An 8 mm power lead enters a motor through a doorway in a moulded cap, and this part seals it there against coolant spray. Taken from the cap's lower front edge, the lead's centre is 4.8 mm up. The doorway is open at the bottom, 9.6 mm wide with a round top, in a wall 2 mm thick. Behind that wall is a bay 13.2 mm wide and 10.2 mm high, ending 5 mm from the front. A flat gasket closes the bottom of both when the cap is screwed down. The lead's pull is taken elsewhere. Yearly need: 20,000, for service at up to 100 °C.

The doorway is open below, so the bush can sit on the lead while the cap comes down over both. It is one piece of NBR, pressed in a mould that parts at its shoulder.

A block of 13 by 10.5 mm, 2.6 mm thick, fills the bay. It is 0.3 mm taller than the bay, so closing the cap presses it on the gasket below and the roof above. The block is wider than the doorway and cannot be drawn out through it.

A nose 1.9 mm long fills the doorway itself. It has the same arched shape but is 9.9 mm wide, 0.3 mm over the opening, and stops just short of the outer face.

The bore is 7.4 mm, 0.6 mm under the lead, and runs through both parts, so the lead is gripped over 4.5 mm. Under the bore 1.1 mm of rubber remains.

CAD program (CadQuery, mm):

```python
"""Power lead bush.

y runs up from the cap's lower edge. z = 0 is the shoulder, 2.3 behind the cap's front edge, and the nose points along +z, out of the cap.
"""

import math
import cadquery as cq

CAP_H = 12.2
POWER_LEAD_D, POWER_LEAD_UP, ARCH_W = 8, 4.8, 9.6
CAP_WALL = 2
BUSH_W = 13
BUSH_L = 2.6
BUSH_SQUEEZE = 0.3
BUSH_GRIP = 0.6


def tan(angle):
    return math.tan(math.radians(angle))


def arch(width, draft=2):
    """The lead's doorway, seen from the front."""
    foot = width / 2 + POWER_LEAD_UP * tan(draft)
    return (
        cq.Workplane("XY")
        .moveTo(-width / 2, POWER_LEAD_UP)
        .lineTo(-foot, 0)
        .lineTo(foot, 0)
        .lineTo(width / 2, POWER_LEAD_UP)
        .threePointArc((0, POWER_LEAD_UP + width / 2), (-width / 2, POWER_LEAD_UP))
        .close()
    )


BUSH_NOSE = CAP_WALL - 0.1

bush = (
    cq.Workplane("XY", origin=(0, 0, -BUSH_L))
    .box(BUSH_W, CAP_H - CAP_WALL + BUSH_SQUEEZE, BUSH_L, centered=(True, False, False))
    .edges("|Z")
    .fillet(0.6)
    .union(arch(ARCH_W + BUSH_SQUEEZE).extrude(BUSH_NOSE))
    .cut(
        cq.Workplane("XY", origin=(0, POWER_LEAD_UP, 0))
        .circle((POWER_LEAD_D - BUSH_GRIP) / 2)
        .extrude(BUSH_L, both=True)
    )
)

result = bush
```
